A colour sensor looks down at a moving printed strip in a bright classroom. Its colour chip and its white lamp sit on the underside of a circuit board, 3.7 mm apart between centres, and each needs a free field of 2.5 x 2.5 mm. We need a piece around them that keeps out room light and stops the lamp from shining straight into the chip. Even so, the lamp must light the spot that the chip sees.

From the board's underside, the strip is 9.5 mm down and can rise by 2 mm when the drive is blocked. The board is 1.6 mm thick. It has two 1.3 mm holes on the line through chip and lamp, 4 mm to either side of their midpoint. There is no load but a stray finger. The yearly number is 2,000.

Light control decides the shape, so the piece is black ABS, a small moulding 5.2 x 9.6 mm. It is 6 mm deep, which leaves 3.5 mm above the strip at rest and 1.5 mm when the strip rises.

Chip and lamp each get a window of 3 x 2.7 mm. At 3.7 mm centres that leaves a wall 1 mm thick between them. The wall ends 2.8 mm below the board. Down to there it blocks the direct path, and below it both windows open into one mouth, so the lamp's light reaches the spot under the chip.

This also suits the mould: pins for the windows come from one side and meet the mouth's pin from the other, all with 0.6° of draft.

The end walls are 1.6 mm thick, enough to carry two pegs of 1.2 mm. The pegs fit the board's holes, end flush with its top and are glued.

CAD program (CadQuery, mm):

```python
"""Sensor shroud."""

import cadquery as cq

SHROUD_W = 5.2
SHROUD_L = 9.6
SHROUD_H = 6
SHROUD_WINDOW_W, SHROUD_WINDOW_L, SHROUD_PITCH = 3, 2.7, 3.7  # a window for the lamp and one for the chip
SHROUD_BAFFLE = 2.8  # the wall between them ends here, so that the lamp lights all that the chip sees
SHROUD_PEG_D, SHROUD_PEG_Y = 1.2, 4
DRAFT = 0.6
PCB = 1.6

body = (
    cq.Workplane("XY")
    .workplane(invert=True)
    .rect(SHROUD_W, SHROUD_L)
    .extrude(SHROUD_H, taper=DRAFT)
)
windows = (
    cq.Workplane("XY")
    .workplane(invert=True)
    .rarray(1, SHROUD_PITCH, 1, 2)
    .rect(SHROUD_WINDOW_W, SHROUD_WINDOW_L)
    .extrude(SHROUD_BAFFLE, taper=DRAFT)
)
# one mouth for both
mouth = (
    cq.Workplane("XY")
    .workplane(offset=-SHROUD_H)
    .rect(SHROUD_WINDOW_W + 0.2, SHROUD_PITCH + SHROUD_WINDOW_L + 0.2)
    .extrude(SHROUD_H - SHROUD_BAFFLE, taper=DRAFT)
)
pegs = (
    cq.Workplane("XY")
    .rarray(1, 2 * SHROUD_PEG_Y, 1, 2)
    .circle(SHROUD_PEG_D / 2)
    .extrude(PCB)
)

result = body.cut(windows).cut(mouth).union(pegs)
```
